- Clamps the edges of two silicone sheets, each 1.5 mm thick, to one ray of a swimming fin.
- The ray is an aluminium bar 8 mm wide. Measured from its pivot, the sheets cover it from 42 to 168 mm.
- M3 threads in the ray at 50, 87, 124 and 161 mm.
- Load: the ray's drive can push with 3 N m, and the sheet then pulls at the strip with about 29 N in all, back and forth nearly once a second.
- The soft sheet bends sharply at the strip's edge and must not be cut there.
- Sea water. 60 a year.

Silicone tears from a screw hole if only the screw head holds it. A continuous strip spreads the clamp over the whole edge, so I match the sheets' full 126 mm and the ray's 8 mm.

The profile is flat, so it is laser-cut from 5052-H32 sheet. That is aluminium like the ray and makes no corrosion cell with it. Tumbling takes the burr off, because the sheet works against that edge. The corners are rounded to 2 mm.

Thickness follows from the 37 mm between screws. Spread over 126 mm, 29 N is 0.23 N/mm, which gives 0.23 × 37²/12 = 26 N mm at a screw. On the 4.6 x 1.5 mm left beside its hole that is 15 MPa. The four 3.4 mm holes leave 2.3 mm of metal on each side.

CAD program (CadQuery, mm):

```python
"""Ray strip."""

import cadquery as cq

CLEAR = {3: 3.4, 4: 4.5, 5: 5.5, 6: 6.6, 10: 10.5}
RAY_LENGTH = 168
RAY_T = 8
RAY_BOLTS = (50, 87, 124, 161)
MEMBRANE_ROOT = 42
STRIP_T = 1.5

result = (
    cq.Workplane("XY")
    .box(RAY_LENGTH - MEMBRANE_ROOT, RAY_T, STRIP_T, centered=(False, True, False))
    .translate((MEMBRANE_ROOT, 0, 0))
    .edges("|Z")
    .fillet(2)
    .faces(">Z")
    .workplane(origin=(0, 0, STRIP_T))
    .pushPoints([(r, 0) for r in RAY_BOLTS])
    .hole(CLEAR[3])
)
```
